- A cage round the clear plastic bowl of a compressed air filter. If the bowl bursts at 16 bar, no pieces may fly out; the thrust can reach 1.6 MPa × 745 mm² = 1,190 N downward.
- Water must be readable through it from 24 to 76 mm below the datum, the roof of the body's recess.
- Body: recess 37.9 mm across and 4.5 mm deep, with a 40 mm groove in its top 2.7 mm. Four notches, 90° apart and 8.6 mm wide, lead into the groove; one is widened to 17.4 mm.
- Bowl: 32 mm across at the top, 29 mm at its foot, 84 mm down. A 22 mm boss continues to 92.5 mm.
- Drain knob: 20 mm across, from 97.5 mm down; fingers must reach it.
- Taken off by hand, without tools, but never by accident.
- Workshop air, oil, 0 to 50 °C.
- Quantity: 50,000 a year.

Burst thrust and visibility pull against each other: the cage must be strong, yet full of openings. I mould it in glass-filled polyamide, 37.5 mm across, with a wall from 1.7 mm at the rim to 2.6 mm at the foot.

Four lugs turn 45° into the body's groove. With the whole thrust on them, shear is 1,190 / (4 × 6.5 × 2.5) = 18 MPa. The floor's 22.6 mm hole is too small for the bowl's 29 mm foot. Containment must be proved by burst tests.

The slots are 4.9 mm wide and slanted. Each is 12.7 mm tall at 9.2 mm pitch, so they overlap and hide no level in the range asked for. They face four ways, one for each slide of the tool. On the tongue's side they begin only 36 mm below the datum; the other three sides show the whole range.

A tongue, 8 mm wide and 28 mm long, springs into a notch and locks the turn. It bends 0.8 mm on the way, within the 1 mm gap to the bowl; strain is about 1.5 × 2 × 0.8 / 24² = 0.4%. A rib in the wide notch stops the turn at both ends.

CAD program (CadQuery, mm):

```python
"""Guard. Z counts upward; the brief's datum, the roof of the body's recess, is at Z = 103.5."""

from math import radians, tan
import cadquery as cq

PORT_Z = 125
BLOCK = 52
DRAFT = 0.6
BOTTOM = -BLOCK / 2
RECESS = -21.5
BAYONET_D = 40
BAYONET_H = 2.7
BOSS_D = 22
GUARD_D = 37.5
GUARD_Z = 15
GUARD_WALL = 1.7
TONGUE_W = 8
TONGUE_Z = 75
SLOT_L, SLOT_W, SLOT_TILT, SLOT_Z, SLOT_PITCH = 16.3, 4.9, 28.5, 33.4, 9.2


def lean(height, angle=DRAFT):
    return height * tan(radians(angle))


def sector(points, start, arc):
    """An XZ outline turned about Z, from the angle start through arc."""
    return (
        cq.Workplane("XZ")
        .polyline(points)
        .close()
        .revolve(arc, (0, 0, 0), (0, 1, 0))
        .rotate((0, 0, 0), (0, 0, 1), start)
    )


GUARD_TOP = PORT_Z + RECESS - 0.2
GUARD_INSIDE = [(BOSS_D / 2 + 0.3, GUARD_Z), (BOSS_D / 2 + 0.3, GUARD_Z + 2), (GUARD_D / 2 - GUARD_WALL - lean(GUARD_TOP - GUARD_Z), GUARD_Z + 2),
                (GUARD_D / 2 - GUARD_WALL, GUARD_TOP)]

r = GUARD_D / 2
section = (
    cq.Sketch()
    .polygon([*GUARD_INSIDE, (r, GUARD_TOP), (r, GUARD_Z), GUARD_INSIDE[0]])
    .vertices(cq.selectors.NearestToPointSelector((*GUARD_INSIDE[2], 0)))
    .fillet(4.7)
    .reset()
    .vertices(cq.selectors.NearestToPointSelector((r, GUARD_Z, 0)))
    .fillet(7)
    .reset()
)
guard = cq.Workplane("XZ").placeSketch(section).revolve(360, (0, 0, 0), (0, 1, 0))

for side, count in ((0, 7), (90, 4), (180, 7), (270, 7)):
    slots = (
        cq.Workplane("XZ")
        .pushPoints([(0, SLOT_Z + k * SLOT_PITCH) for k in range(count)])
        .slot2D(SLOT_L + SLOT_W, SLOT_W, SLOT_TILT)
        .extrude(GUARD_D)
    )
    guard = guard.cut(slots.rotate((0, 0, 0), (0, 0, 1), side))

# Latch tongue, which springs into a notch of the bayonet
wedge = [(r - 0.5, TONGUE_Z + 8), (r + 1, GUARD_TOP - 4.5), (r + 1, GUARD_TOP - 2), (r - 0.1, GUARD_TOP), (r - 0.5, GUARD_TOP)]
guard = guard.union(sector(wedge, -13, 26))
for y in (1, -1):
    slit = [(y * TONGUE_W / 2, GUARD_TOP), (y * TONGUE_W / 2, TONGUE_Z), (y * (TONGUE_W / 2 + 1), TONGUE_Z), (y * (TONGUE_W / 2 + 1.4), GUARD_TOP)]
    guard = guard.cut(cq.Workplane("YZ").polyline(slit).close().extrude(GUARD_D))

# Bayonet lugs
lug_r, lug_z = BAYONET_D / 2 - 0.2, PORT_Z + RECESS - BAYONET_H
lug = [(r - 0.5, lug_z), (lug_r, lug_z), (lug_r, GUARD_TOP), (r - 0.5, GUARD_TOP)]
for k in range(4):
    guard = guard.union(sector(lug, 35 + 90 * k, 20))

# A rib in the wide notch stops the turn where the tongue latches and where the lugs come free
rib = [(-17.3, 6.5), (-16.4, 8.3), (-17.95, 8.2), (-18.65, 6.6)]
guard = guard.union(
    cq.Workplane("XY", origin=(0, 0, GUARD_TOP))
    .polyline(rib)
    .close()
    .extrude(-(GUARD_TOP - PORT_Z - BOTTOM))
)

result = guard
```
